- The bone inside a robot fingertip: it carries a touch sensor, a soft pad and a nail, and hinges on the last joint.
- Axes: the joint's axis is X, the tip points to +z, the pad faces −Y.
- It straddles a drum 13.2 mm across and wide. At +X it is driven through a disc 11.4 mm across, by three M1.2 screws on a 7.6 mm circle and a three-armed key with 2 mm arms. At −X sits a cap with an M11 × 0.35 thread.
- The pad's outside reaches z = 26, and narrows from 16 mm wide at the joint toward the tip.
- The sensor is 1.2 mm thick and should cover the whole front above z = 10.5. Its 2.4 mm wide tail comes from the −X cheek.
- The nail lies on the plane y = 4.2, with M1.6 screws at x = ±3.6, z = 8.4.
- Press: 12 N toward the back at z = 20. The strongest drive, the thumb's, can give 1.14 N m.
- 1,500 a year, indoors.

A 12 N press at z = 20 should reach the joint through the sensor alone, so the core is a fork with a narrow nose and, above the bridge, the pad rests on no metal in front. Lower down it also lies against the front of the bridge's corners, so a touch there partly bypasses the sensor.

It is milled from 7075-T6 on five sides and anodised, with fitted faces masked. The cheeks are 1.4 mm thick and 13.5 mm apart. A bridge from z = 6.8 to 9.8 joins them.

The nose is 9 mm wide and 4.5 thick at its root. There the press makes 12 × 10.2 = 122 N mm, or 4 MPa. It narrows to 6 mm at z = 22.5. Above z = 17.5 its front leans back by 30°, which gives the sensor a second facet for pinches with the very tip.

The sensor's tail runs in a groove 0.4 mm deep under the bridge and rises through a 3 mm notch. That notch stops level with the nose's front, so the nose keeps its full section. Two M1.6 holes for the nail go 4.2 mm deep into the bridge's back.

The part in CadQuery (millimetres):

```python
"""Tip core."""

import math
import cadquery as cq

KNUCKLE = 16
M1_2_FREE = 1.3
COVER_SCREW_D = 1.6
M11_D = 11
DRUM_R = 6.6  # half of the drum's diameter and of its width
CHEEK_R, CHEEK_IN, CHEEK_OUT = 6.9, 6.75, 8.15
WEB = 6.8  # axis to the nearest face of a fork's web
DISC_D = 11.4
DISC_SUNK = 0.5
DISC_PLAY = 0.1
DISC_CIRCLE = 7.6
STAR_ARM = 3.3
STAR_W = 2
STAR_R = 1.5
TAIL_W = 3
TAIL_R = 0.5
TAIL_X = 5.2
THUMB_CHEEK = 10.2  # the cut for the disc's seat runs out to this x, clear of the cheek's face
TIP_BACK, TIP_FRONT, TIP_TOP, TIP_TOP_X, TIP_SHOULDER = 4.2, -3.6, 9.8, 5.6, 7
NOSE_Y, NOSE_X, NOSE_END, NOSE_KNEE, NOSE_SLOPE = (-1.5, 3), (4.5, 3), 22.5, 17.5, 30  # above the knee its front leans back with the pad
TOUCH_T = 1.2
TIP_WAY = 0.4
NAIL_SCREW = (3.6, 8.4)


def slot(at, angle, length, width, z, height):
    """An oblong that starts round one point, drawn up from z."""
    return (
        cq.Workplane("XY")
        .center(length / 2, 0)
        .slot2D(length + width, width)
        .extrude(height)
        .rotate((0, 0, 0), (0, 0, 1), angle)
        .translate((*at, z))
    )


def prism(points, y0, y1):
    """An (x, z) outline drawn out from y0 to y1."""
    return cq.Workplane("XZ", origin=(0, y0, 0)).polyline(points).close().extrude(y0 - y1)


def polar(radius, angle):
    return radius * math.cos(math.radians(angle)), radius * math.sin(math.radians(angle))


def mirrored(points):
    return [*points, *[(-x, y) for x, y in reversed(points)]]


DISC_ANGLES = (0, 120, 240)
DISC_SCREWS = [polar(DISC_CIRCLE / 2, a) for a in DISC_ANGLES]
DISC_X = CHEEK_OUT - DISC_SUNK


def star_drive():
    star = cq.Workplane("XY")
    for a in DISC_ANGLES:
        star = star.union(slot((0, 0), a + 60, STAR_ARM, STAR_W, DRUM_R, DISC_X - DRUM_R))
    return (
        star.edges("|Z")
        .filter(lambda e: math.hypot(e.Center().x, e.Center().y) < STAR_W)
        .fillet(STAR_R)
    )


def eyes(reach):
    """What is cut from a pair of cheeks: the disc's seat at +X, the cap's thread at -X, and there the tail's notch to that reach."""
    seat = (
        cq.Workplane("XY", origin=(0, 0, DISC_X))
        .circle((DISC_D + DISC_PLAY) / 2)
        .extrude(THUMB_CHEEK - DISC_X)
    )
    screws = (
        cq.Workplane("XY", origin=(0, 0, DRUM_R))
        .pushPoints(DISC_SCREWS)
        .circle(M1_2_FREE / 2)
        .extrude(DISC_X - DRUM_R)
    )
    thread = (
        cq.Workplane("XY", origin=(0, 0, -CHEEK_OUT))
        .circle(M11_D / 2)
        .extrude(CHEEK_OUT - DRUM_R)
    )
    notch = (
        cq.Workplane("XY")
        .box(reach, TAIL_W, CHEEK_OUT - TAIL_X, centered=(False, True, False))
        .edges("|Z")
        .fillet(TAIL_R)
        .translate((-reach, 0, -CHEEK_OUT))
    )
    # turns a round piece's Z onto the joint's axis
    return [
        piece.rotate((0, 0, 0), (0, 1, 0), 90)
        for piece in (seat, star_drive(), screws, thread, notch)
    ]


def nose():
    lean = (NOSE_END - NOSE_KNEE) * math.tan(math.radians(NOSE_SLOPE))
    side = [
        (NOSE_Y[0], WEB),
        (NOSE_Y[0], NOSE_KNEE),
        (NOSE_Y[0] + lean, NOSE_END),
        (NOSE_Y[1], NOSE_END),
        (NOSE_Y[1], WEB),
    ]
    front = mirrored([
        (NOSE_X[0], TIP_TOP - 1),
        (NOSE_X[0], TIP_TOP + 3),
        (NOSE_X[1], NOSE_END),
        (NOSE_X[1], NOSE_END + TOUCH_T),
    ])
    return (
        cq.Workplane("YZ")
        .polyline(side)
        .close()
        .extrude(NOSE_X[0], both=True)
        .intersect(prism(front, -30, 30))
    )


NAIL_SCREWS = [(way * NAIL_SCREW[0], NAIL_SCREW[1]) for way in (-1, 1)]
TIP_WAY_Y = NOSE_Y[0] - TAIL_W / 2  # the tail runs under the bridge, and up through a notch in its front


def make_tip_core():
    """The last fork, with the nose that carries sensor and pad."""
    shoulders = (
        cq.Workplane("XY")
        .box(2 * CHEEK_OUT, TIP_BACK - TIP_FRONT, WEB, centered=(True, False, False))
        .translate((0, TIP_FRONT, 0))
    )
    bridge = prism(
        mirrored([(CHEEK_OUT, WEB), (CHEEK_OUT, TIP_SHOULDER), (TIP_TOP_X, TIP_TOP)]),
        TIP_FRONT,
        TIP_BACK,
    )
    part = (
        cq.Workplane("YZ")
        .circle(CHEEK_R)
        .extrude(CHEEK_OUT, both=True)
        .union(shoulders)
        .cut(cq.Workplane("XY").box(2 * CHEEK_IN, KNUCKLE, KNUCKLE))
        .union(bridge)
        .union(nose())
    )
    for piece in eyes(WEB + TIP_WAY):
        part = part.cut(piece)
    nail_holes = (
        cq.Workplane("XZ")
        .pushPoints(NAIL_SCREWS)
        .circle(COVER_SCREW_D / 2)
        .extrude(-TIP_BACK)
    )
    return (
        part.cut(nail_holes)
        .cut(slot((0, 0), 180, TAIL_X, TAIL_W, WEB, TIP_WAY))
        .cut(slot((0, 0), -90, -TIP_WAY_Y, TAIL_W, WEB, TIP_WAY))
        .cut(slot((0, TIP_WAY_Y), -90, TAIL_W, TAIL_W, WEB, TIP_TOP - WEB))
    )


result = make_tip_core()
```
